Floor of a coater's glass vacuum chamber. Positions (x, y) in mm from the chamber's axis, y to the rear.

- Above: a glass tube, 120 outside, bore at least 107.2, on a gasket 2 thick, 108.6 inside and 124 outside. The gasket must find its place from 2 aside.
- Below: a sheet deck with a 106 hole and M4 screws at (±50, ±29).
- Centre: a post with an M18 × 1 thread. Its 16.2 nose ends 14.9 below the plate's top. A 10.92 stem slides through and seals under the nose, on an 11 × 2.5 O-ring.
- G1/8 valves from below, threads 6 long: (15, 42), (-45, 0).
- M10 feedthrough, sealed on top: (34, 0).
- Pump manifold below: 14 bore at (-24, 27), M4 screws 15 to each side.
- Vacuum to 0.02 mbar; air presses with 1.15 kN.
- 100 a year.

Every joint of the chamber's floor meets in this plate, so it is one solid piece of 6061, turned and then drilled. Left bare, it has no coating to give off gas.

The post and the stem's seal set the thickness: 15 mm for the post, 3 mm for the O-ring and 3 mm of floor make 21 mm. The 14.9 mm gland squeezes the ring by 20%. Gasket land, step and gland are cut in one chucking, so they share an axis.

The step centres the gasket at 108 mm, then narrows to 104 mm. That cone leads the gasket in, and it is already down to 106.7 mm where the glass begins, so the narrowest tube clears it.

All M4 holes are blind. Under the gasket land 5.6 mm of metal remains above them, so no screw opens a leak.

At the 17 mm edge thickness, air causes 1.24 × 0.101 × (55 / 17)² = 1.3 MPa. Even tripled beside a hole, that is far below yield.

The part in OpenSCAD (millimetres):

```openscad
// Baseplate.

$fn = 96;
eps = 0.01;

PITCH = [[3, 0.5], [4, 0.7], [5, 0.8], [6, 1]];
G18 = [9.728, 0.907, 8.8];
PLATE_D = 124;
STEP_D = 108;
STEP_TIP = 104;
STEP_H = 4;
LAND = 17;
BASE_H = LAND + STEP_H;
GAS_PORT = [15, 42];
VENT_PORT = [-45, 0];
LEAD_PORT = [34, 0];
LEAD_HOLE = 10.2;
PUMP_PORT = [-24, 27];
PUMP_BORE = 14;
BASE_SCREWS = [for (x = [-50, 50], y = [-29, 29]) [x, y]];
BASE_TAP = 10;
GLAND_D = 14.9;
GLAND_H = 3;
POST_M = 18;
POST_TAP = 9;
POST_SINK = 15;
POST_BORE = 11;
BLOCK_BOLT = 15;
PORT_TAP = 8;
RIM_CHAMFER = 0.5;
BLOCK_SCREWS = [for (s = [-1, 1]) PUMP_PORT + [s * BLOCK_BOLT, 0]];

module rod(d, z0, z1) {
    translate([0, 0, z0])
        cylinder(d = d, h = z1 - z0);
}

// The plate with its chamfered rims and the centring step.
// The step's cone leads into the gasket from 2 aside, and clears the bore of the narrowest glass.
module body() {
    r = PLATE_D / 2;
    c = RIM_CHAMFER;
    rotate_extrude($fn = 360)
        polygon([
            [0, 0],
            [r - c, 0],
            [r, c],
            [r, LAND - c],
            [r - c, LAND],
            [STEP_D / 2, LAND],
            [STEP_D / 2, LAND + 1],
            [STEP_TIP / 2, BASE_H],
            [0, BASE_H]
        ]);
}

// A blind coarse thread from z = 0 upward, drilled two pitches deeper.
module tapped(m, depth) {
    pitch = lookup(m, PITCH);
    rod(m, -eps, depth);
    rod(m - pitch, -eps, depth + 2 * pitch);
}

difference() {
    body();

    rod(POST_BORE + 0.2, -eps, BASE_H + eps);
    rod(GLAND_D, BASE_H - POST_SINK - GLAND_H, BASE_H + eps);
    rod(POST_M - 1, BASE_H - POST_SINK, BASE_H + eps);
    rod(POST_M, BASE_H - POST_TAP, BASE_H + eps);

    for (place = [GAS_PORT, VENT_PORT])
        translate(place) {
            rod(G18[2], -eps, BASE_H + eps);
            rod(G18[0], -eps, PORT_TAP);
        }

    translate(LEAD_PORT)
        rod(LEAD_HOLE, -eps, BASE_H + eps);
    translate(PUMP_PORT)
        rod(PUMP_BORE, -eps, BASE_H + eps);

    for (place = concat(BASE_SCREWS, BLOCK_SCREWS))
        translate(place)
            tapped(4, BASE_TAP);
}
```
